- Carries an ultrasonic sensor on the outside of a robot's hood, so that the robot notices walls.
- Datum: the centre of the sensor's seat. The sensor looks level, 40° across the nose.
- Sensor: M30 × 1.5 thread, 20 mm long, 200 g, with a 4 mm lead from its back. The lead ends inside the hood in an M12 plug, 15 mm across and 50 mm long. The sensor's steel nut is 36 mm across flats and 7 mm thick.
- The hood's skin is a given curved surface. The sensor's axis meets it about 110 mm behind the datum, where a 22.5 mm hole lets the lead in.
- The sensor must come out from the front, with the hood in place.
- Sun, hosing down and damp air with ammonia; it should match the hood's colour.
- 40 a year.

The sensor must point one way while the skin slopes another, so the pod is a body on the sensor's axis, cut off by the hood's surface. That cut is curved and oblique. Printing in PA12 gives it without a tool, and the pod is bonded on and painted.

The outside is a cone, 62 mm in diameter at the face and narrowing to 22 mm over 200 mm, so that it runs out into the hood. The cut leaves 0.1 mm for the glue.

A thread in nylon would wear, so the steel nut is bonded into a hexagonal pocket, 7.1 mm deep, in the face. About 10 mm of wall remains at the hexagon's corners. Behind it, a 31 mm bore clears the thread and goes 6 mm deeper. A 16 mm bore leads on to 130 mm, past the skin, and carries the lead under cover into the hood.

The lead passes, but a plug does not. The bore meets the skin at about 19°, where a 15 mm plug would need an opening about 47 mm long, and the hole is 22.5 mm. With a moulded plug the sensor couldn't come out from the front. So the sensor is bought with a bare lead, and its M12 plug has screw terminals and is wired on by hand: it goes on inside the hood once the lead is through, and comes off before the sensor is unscrewed. The sensor then comes out from the front with its lead, and the hood stays in place.

CAD program (CadQuery, mm):

```python
"""Left pod."""

import math
import cadquery as cq

WHEEL_D = 750
AXLE_X, AXLE_Z = 600, WHEEL_D / 2
GLUE = 0.1  # bond line
HOOD_TILT = 30
HOOD_DRAFT = 9
HOOD_BASE = 200
HOOD_ROWS = [(-660, 396, 322, 558, 55), (-520, 469, 388, 560, 55), (-380, 519, 432, 562, 55),
             (-240, 549, 457, 564, 55), (-100, 561, 462, 566, 52), (40, 556, 446, 566, 48),
             (180, 534, 403, 564, 40), (320, 492, 332, 560, 32), (460, 425, 240, 556, 30)]
POD_AT, POD_TOE, POD_D, POD_TAIL, POD_L = (1048, 405, 682), 40, 62, 22, 200
AXLE = cq.Location((AXLE_X, 0, AXLE_Z))
HOOD = AXLE * cq.Location((0, 0, 0), (0, 1, 0), HOOD_TILT)


def hood_section(row, depth):
    """A section of the hood's skin, or of the surface that lies this deep under it."""
    x, crown, shoulder, half, blend = HOOD_ROWS[row]
    a, b = HOOD_ROWS[max(row - 1, 0)], HOOD_ROWS[min(row + 1, len(HOOD_ROWS) - 1)]
    crown_slope, shoulder_slope = [(b[k] - a[k]) / (b[0] - a[0]) for k in (1, 2)]
    fall, lean = 2 * (crown - shoulder) / half, math.tan(math.radians(HOOD_DRAFT))
    inward = depth * math.hypot(1, lean)
    drop = depth * math.hypot(1, shoulder_slope, fall) - inward * fall
    crown, shoulder, half = crown - depth * math.hypot(1, crown_slope), shoulder - drop, half + drop * lean - inward
    base = HOOD_BASE - depth
    foot = half + (shoulder - base) * lean
    section = (
        cq.Sketch()
        .arc((-half, shoulder), (0, crown), (half, shoulder))
        .segment((foot, base))
        .segment((-foot, base))
        .close()
        .assemble()
        .vertices(">Y")
        .fillet(blend - depth)
        .reset()
    )
    plane = cq.Plane.named("YZ", origin=(x, 0, 0))
    return section.faces().val().outerWire().moved(plane.location)


def hood_body(depth=0):
    return cq.Solid.makeLoft([hood_section(row, depth) for row in range(len(HOOD_ROWS))])


def pod_frame(side):
    """In the hood's frame: the pod's face, with z along the sensor's look."""
    return (HOOD.inverse * cq.Location((POD_AT[0], side * POD_AT[1], POD_AT[2]))
            * cq.Location((0, 0, 0), (0, 0, 1), -side * POD_TOE)
            * cq.Location((0, 0, 0), (0, 1, 0), 90))


POD_SCREW, POD_THREAD, POD_BORE, POD_NUT, POD_NUT_T = 30, 20, 130, 36, 7
POD_CHAMFER = 2
side = 1

flare = (POD_D - POD_TAIL) / 2
slant = math.hypot(flare, POD_L)

body = (
    cq.Workplane("XZ")
    .polyline([
        (0, -POD_L),
        (POD_TAIL / 2, -POD_L),
        (POD_D / 2 - POD_CHAMFER * flare / slant, -POD_CHAMFER * POD_L / slant),
        (POD_D / 2 - POD_CHAMFER, 0),
        ((POD_SCREW + 1) / 2, 0),
        ((POD_SCREW + 1) / 2, -POD_THREAD - 6),
        (8, -POD_THREAD - 10),  # for the bare lead; its plug is wired on inside the hood
        (8, -POD_BORE),
        (0, -POD_BORE),
    ])
    .close()
    .revolve(360, (0, 0), (0, 1))
)

nut = (
    cq.Workplane("XY")
    .polygon(6, (POD_NUT + 2 * GLUE) / math.cos(math.pi / 6))
    .extrude(-POD_NUT_T - GLUE)
)

hood = hood_body(-GLUE).moved(pod_frame(side).inverse)

result = body.cut(nut).cut(cq.Workplane(obj=hood))
```
